Design the handle that draws the cork in a wooden corkscrew, 20,000 a year. It takes 1.7 N m in normal use and 2.5 N m at worst, and normal use may ask no more than 35 N from the fingers on each side. Measure heights from the top face of the barrel, on which the handle lands flat. The spindle comes up through that face with a tenon 15.9 mm across and 16 mm long, and must be locked to the handle both ways by a 4 x 10 mm pin at 8 mm, whose inner end is 4 mm from the axis. A 3.4 mm shaft turns and slides on the axis. An 11 mm thrust washer rests on top at 20.6 mm and presses down with 400 N. The gift box is 85 mm wide.

With fingers about 29 mm out, 1.7 N m takes 29 N a side, so the span is 75.5 mm, which still leaves padding in the box. I turn the handle in one piece from beech with the grain along the arms. They are 12.2 mm thick at the ball and flare to 14.3 mm, so the fingers don't slip off. A 2.5 mm fillet eases the corner at the ball.

The 29 mm ball is faced flat below for the barrel and above for the washer, which presses on the wood at 4.8 MPa. The 16 mm socket leaves 4 mm of wall at the underside and 4.6 mm of wood under the washer, with a 3.9 mm hole for the shaft.

Glue in the socket carries the torque at 0.4 MPa. If it fails, the pin takes 314 N, so its blind hole is drilled at 3.9 mm for a tight fit. It enters from the back, out of sight. The outside is varnished.

The part in CadQuery (millimetres):

```python
"""Lower handle: origin in the ball's centre, 8 mm above the barrel's top face; arms along x, z up."""

from math import asin, cos, radians, sin, sqrt, tan
import cadquery as cq

DRILL_POINT = 118
GUIDE_D = 3.9
TENON_L = 16
LOWER = dict(ball=29, span=75.5, neck=12.2, end=14.3, dome=1.5, blend=2.5)
ARM_EDGE_R = 0.8
LOWER_UNDERSIDE = 8  # flats, from the ball's centre
LOWER_TOP = 12.6  # seat of the thrust washer
SOCKET_D = 16  # for the tenon
LOCK_L = 10
LOCK_HOLE = 3.9
LOCK_SUNK = 0.5


def slope(degrees):
    return tan(radians(degrees))


def pin_hole(d, from_y, depth):
    """A blind hole from the back, which ends in the drill's point."""
    end = from_y - depth
    return (
        cq.Workplane("XY")
        .polyline([(0, from_y), (0, end - d / 2 / slope(DRILL_POINT / 2)), (d / 2, end), (d / 2, from_y)])
        .close()
        .revolve(360, (0, 0, 0), (0, 1, 0))
    )


def handle_body(ball, span, neck, end, dome, blend):
    """A ball between two flared arms with domed ends."""
    root, rim = (sqrt(ball**2 - neck**2) / 2, neck / 2), (span / 2 - dome, end / 2)
    dome_r = (dome**2 + rim[1] ** 2) / (2 * dome)
    half_angle = asin(rim[1] / dome_r) / 2
    mid = (span / 2 - dome_r * (1 - cos(half_angle)), dome_r * sin(half_angle))
    return (
        cq.Workplane("XY")
        .moveTo(span / 2, 0)
        .threePointArc(mid, rim)
        .lineTo(*root)
        .threePointArc((0, ball / 2), (-root[0], root[1]))
        .lineTo(-rim[0], rim[1])
        .threePointArc((-mid[0], mid[1]), (-span / 2, 0))
        .close()
        .revolve(360, (0, 0, 0), (1, 0, 0))
        .edges("%CIRCLE")
        .filter(lambda e: abs(abs(e.Center().x) - root[0]) < 0.01)
        .fillet(blend)
        .edges("%CIRCLE")
        .filter(lambda e: abs(abs(e.Center().x) - rim[0]) < 0.01)
        .fillet(ARM_EDGE_R)
    )


between_flats = (
    cq.Workplane("XY", origin=(0, 0, -LOWER_UNDERSIDE))
    .rect(2 * LOWER["span"], 2 * LOWER["ball"])
    .extrude(LOWER_UNDERSIDE + LOWER_TOP)
)

handle = (
    handle_body(**LOWER)
    .intersect(between_flats)
    .faces("<Z")
    .workplane(origin=(0, 0, 0))
    .circle(SOCKET_D / 2)
    .cutBlind(-TENON_L)
    .faces(">Z")
    .workplane(origin=(0, 0, 0))
    .hole(GUIDE_D)
    .cut(pin_hole(LOCK_HOLE, LOWER["ball"] / 2, LOCK_SUNK + LOCK_L))
)

result = handle
```
